The belt that drives a gantry's bridge runs above it. Design the piece that ties the two together.

Datum: the bridge's top face (z = 0) and the inner face of its upright leg (x = 0); x is the direction of travel.

- The bridge's flange is 6 mm thick, from x = -6 to 44. M4 screws can come up at x = 14 and 34.
- A steel belt clamp, 26 mm long in x, seats at z = 46 on two M3 screws 18 mm apart. It holds the belt 7 mm in front of its screws; the belt's middle is at z = 52.
- At the ends of travel an idler's flange comes to x = 16 on one side and a pulley's to x = 72 on the other, at the clamp's height. They reach 1.2 mm behind the belt.
- Tool-head motors, 22 mm high, cross between x = 48 and 76.

Belt force: 126 N either way. Quantity: 500 a year.

The clamp can't sit over the middle of the foot. Centred at x = 24 it would start at 11 and strike the idler's flange at 16. I centre it at 48, which leaves 19 mm to the idler and 11 mm to the pulley.

That makes a post with an overhanging head. The foot spans x = 6 to 42, 6 mm short of the passing motors. The head reaches out to 66, and its underside at z = 29 lets the motors pass with 7 mm to spare. The head is 17 mm deep, enough for blind M3 threads.

The profile is cut by laser from 10 mm aluminium plate and tapped from below and above. A 10 mm post centred on the clamp's screws stays 0.8 mm behind the flanges.

The belt bends the foot with 126 x 52 = 6.6 N·m. Over 10 x 36² / 6 mm³ that is 3 MPa, and each M4 screw sees under 250 N.

CAD program (CadQuery, mm):

```python
"""Belt post. Here z = 0 lies 16 mm above the bridge's top face, and y = 0 lies 63.18 mm behind the post's middle; x is as in the brief."""

import cadquery as cq

RIGHT = (1, 0, 0)
UP = (0, 0, 1)
DOWN = (0, 0, -1)
PLATE = 10
X_BELT_Y = -80
BRIDGE = (50, 80, 6)
BRIDGE_TOP = -16
BELTS = {  # 20-tooth pulleys: pitch, diameter over the teeth, belt width, belt's back, flange
    "X": dict(pitch=3, od=18.34, wide=9, back=1.3, flange=22),
    "Y": dict(pitch=2, od=12.22, wide=6, back=1, flange=16),
}
CLAMP_OFFSET = 7
POST_TOP, POST_HEAD, POST_THROAT = 30, (30, 66), 13
PITCH = {2.5: 0.45, 3: 0.5, 4: 0.7, 5: 0.8, 6: 1, 8: 1.25, 12: 1}


def tap(body, face, points, d, length, grip):
    """Tapped holes for a row of like screws: blind, with the tap drill's run-on."""
    pitch = PITCH[d]
    depth = length - grip + 2 * pitch
    mouths = cq.Workplane(face)
    body = body.copyWorkplane(mouths).pushPoints(points).circle(d / 2).cutBlind(-depth)
    return body.copyWorkplane(mouths).pushPoints(points).circle((d - pitch) / 2).cutBlind(-(depth + 2 * pitch))


def belt_run(name):
    """From the pulleys' line to the middle of the belt's back."""
    return (BELTS[name]["od"] + BELTS[name]["back"]) / 2


X_POST_Y = X_BELT_Y + belt_run("X") + CLAMP_OFFSET
POST_FOOT = cq.Plane(origin=(0, X_POST_Y, BRIDGE_TOP), xDir=RIGHT, normal=DOWN)
X_CLAMP = cq.Plane(origin=(sum(POST_HEAD) / 2, X_POST_Y, POST_TOP), xDir=RIGHT, normal=UP)

post = (
    cq.Workplane("XZ", origin=(0, X_POST_Y, 0))
    .polyline([
        (6, BRIDGE_TOP),
        (42, BRIDGE_TOP),
        (42, POST_THROAT),
        (POST_HEAD[1], POST_THROAT),
        (POST_HEAD[1], POST_TOP),
        (POST_HEAD[0], POST_TOP),
        (6, 0),
    ])
    .close()
    .extrude(PLATE / 2, both=True)
    .edges("|Y")
    .edges(cq.selectors.NearestToPointSelector((42, X_POST_Y, POST_THROAT)))
    .fillet(3)
)
post = tap(post, POST_FOOT, [(14, 0), (34, 0)], d=4, length=12, grip=BRIDGE[2])
post = tap(post, X_CLAMP, [(-9, 0), (9, 0)], d=3, length=16, grip=11)

result = post
```
